- In a three-axis camera gimbal, this part links the yaw motor above the camera to the roll motor behind it.
- Datum: centre of the camera ball, 124 mm in diameter.
- Yaw motor: 46 mm across, its lower face 71 mm above the datum, two M3 threads 24 mm apart across the aircraft.
- Roll motor: 40 mm across, axis level through the datum, its rear face 89 mm behind it, two M3 threads 24 mm apart. Its leads leave through the middle of that face.
- Carried: about 1.1 kg near the datum, at up to 3 g.
- The ball must turn freely under it, and sag should stay near 0.1°.
- Hangs outdoors under a drone; one per aircraft, 300 a year.

Only 9 mm lie between the top of the ball and the yaw motor's face. A 7 mm plate uses that room and still clears the ball by 2 mm.

The arm is an L, 36 mm wide and 7 mm thick throughout, milled on its side from a 6061-T6 block so that one profile cut makes both legs and the bend. A 36 mm inside radius carries the load smoothly round the corner.

At 3 g the load is 32 N, some 90 mm from the rear leg: 2.9 N·m on 294 mm³, or 10 MPa. Stiffness matters more. At 1 g the rear end tips by about 0.1°, which the motors correct.

The two upper screws are countersunk from below, since a cap head would touch the ball. The rear leg has plain screw holes and an 8 mm hole on the roll axis for the leads.

The part in CadQuery (millimetres):

```python
"""Yaw arm."""

import cadquery as cq

CLEAR = {3: 3.4, 4: 4.5, 5: 5.5, 6: 6.6, 8: 9, 10: 10.5}
SUNK_HEAD = {3: 6.7, 4: 9}
SIGNAL_HOLE = 8
YAW_SCREWS = 12
YAW_ARM_Z = 64
GIMBAL_T = 7
YAW_ARM_WIDE = 36
FORK_BACK = 66
ROLL_LONG = 16
YAW_ARM_BACK = FORK_BACK + GIMBAL_T + ROLL_LONG


def make_yaw_arm():
    """Reaches round behind the ball"""
    top, back = YAW_ARM_Z + GIMBAL_T, YAW_ARM_BACK + GIMBAL_T
    bend_y, bend_z = YAW_ARM_BACK - 36, YAW_ARM_Z - 36
    underside = cq.Workplane(cq.Plane((0, 0, YAW_ARM_Z), (1, 0, 0), (0, 0, -1)))
    back_face = cq.Workplane("ZX", origin=(0, back, 0))
    return (
        cq.Workplane("YZ")
        .moveTo(-18, YAW_ARM_Z)
        .lineTo(bend_y, YAW_ARM_Z)
        .tangentArcPoint((YAW_ARM_BACK, bend_z), relative=False)
        .lineTo(YAW_ARM_BACK, -18)
        .lineTo(back, -18)
        .lineTo(back, bend_z)
        .tangentArcPoint((bend_y, top), relative=False)
        .lineTo(-18, top)
        .close()
        .extrude(YAW_ARM_WIDE / 2, both=True)
        .copyWorkplane(underside)
        .pushPoints([(YAW_SCREWS, 0), (-YAW_SCREWS, 0)])
        .cskHole(CLEAR[3], SUNK_HEAD[3], 90, GIMBAL_T)
        .copyWorkplane(back_face)
        .pushPoints([(0, YAW_SCREWS), (0, -YAW_SCREWS)])
        .hole(CLEAR[3], GIMBAL_T)
        .copyWorkplane(back_face)
        .pushPoints([(0, 0)])
        .hole(SIGNAL_HOLE, GIMBAL_T)
    )


result = make_yaw_arm()
```
